Please design the wheel that a robot joint's brake pin catches. It rides loose on a 39.94 mm rotor hub, between two friction linings of 40.2 mm bore and 50 mm outside, pressed together with 270 N. There it slips at 4.9 N m, give or take a tenth.

The pin's head is 11 mm across and stands 56 mm from the axis. It rises from 1 mm below the wheel's lower face to 2 mm above that face. It may come up at any moment, with the rotor at 2,100 rpm, and must catch the wheel within a quarter turn. Once down, it must let the wheel pass freely.

The linings slip, so the blow comes from the wheel's own inertia. It must survive this without staying bent. Dry, inside a closed housing. Two a robot, 10,000 a year.

Holding is easy: 4.9 N m at the arm's tip is 4.9 / 0.054 = 91 N. The blow decides the shape, and it grows with the wheel's own inertia, so the wheel must be light and springy.

Four arms give the quarter turn. They end at radius 54, which overlaps the pin's head by 3.5 mm. Each tapers from 9.2 mm at the root to 4.4 near the end and 1.4 at the nose. Bending stress then stays fairly even along the arm, and little mass sits far out. Fillets of 20 mm lead the arms into the ring.

The wheel is 2 mm thick, as much as the raised head covers. The ring matches the linings, with a 40.2 mm bore that runs free on the hub.

I estimate 1,200 MPa in the blow, still to be tested. That needs 42CrMo4, hardened to yield at about 1,600. It is blanked, hardened, then ground flat for the linings.

The part in FreeCAD (millimetres):

```python
"""Large brake wheel. Arms and ring are springs of even strength: a blow on the pin at full speed makes an estimated 1200 MPa, and the steel yields at 1600."""

import math
import FreeCAD as App
import Part
from FreeCAD import Vector

STAR_ROOT, STAR_NECK, STAR_TIP, STAR_NOSE = 9.2, 4.4, 1.4, 4  # widths of a brake wheel's arm, and the length of its nose

motor = 100  # outside
bore, thickness, arms, outside, root_r = 40, 2, 4, 50, 20  # brake wheel: bore, thickness, arms, outside of its ring and linings, radius at an arm's root
pin_r = motor / 2 + 6


def spaced(count, first=0):
    return [first + 360 * k / count for k in range(count)]


def rounded(a, b, c, radius):
    """Start, middle and end of the arc that rounds corner b between a and c."""
    u, v = (a - b).normalize(), (c - b).normalize()
    half = u.getAngle(v) / 2
    inward = (u + v).normalize()
    reach = radius / math.tan(half)
    return [b + u * reach, b + inward * (radius / math.sin(half) - radius), b + v * reach]


def flared(a, b, ring, radius):
    """Start, middle and end of the arc from the ring to the arm's side through a and b."""
    along = (b - a).normalize()
    normal = Vector(-along.y, along.x, 0)
    height = a.dot(normal) + radius
    centre = normal * height + along * math.sqrt((ring + radius) ** 2 - height ** 2)
    outward = centre * (1 / centre.Length)
    return [outward * ring, centre - (outward + normal).normalize() * radius, centre - normal * radius]


ring, tip = outside / 2, pin_r - 2
root = Vector(ring - 2, STAR_ROOT / 2, 0)
neck = Vector(tip - STAR_NOSE, STAR_NECK / 2, 0)
nose = Vector(tip, STAR_TIP / 2, 0)
side = [
    flared(root, neck, ring, root_r),
    rounded(root, neck, nose, 10),
    rounded(neck, nose, Vector(tip, -STAR_TIP / 2, 0), 0.8),
]

# one arm along x, counterclockwise, and the ring's arc to the next arm
arcs = [[Vector(p.x, -p.y, 0) for p in arc] for arc in side] + [arc[::-1] for arc in side[::-1]]
next_arm = App.Rotation(Vector(0, 0, 1), 360 / arms).multVec(arcs[0][0])
between = Vector(ring * math.cos(math.pi / arms), ring * math.sin(math.pi / arms), 0)
arcs.append([arcs[-1][-1], between, next_arm])

arm = []
for k, arc in enumerate(arcs):
    if 0 < k < len(arcs) - 1:
        arm.append(Part.LineSegment(arcs[k - 1][-1], arc[0]).toShape())
    arm.append(Part.Arc(*arc).toShape())

star = [e.rotated(Vector(0, 0, 0), Vector(0, 0, 1), a) for a in spaced(arms, 180 / arms) for e in arm]
wheel = Part.Face(Part.Wire(star)).extrude(Vector(0, 0, thickness))
wheel = wheel.cut(Part.makeCylinder(bore / 2 + 0.1, thickness + 2, Vector(0, 0, -1)))

result = wheel
Part.show(result)
```
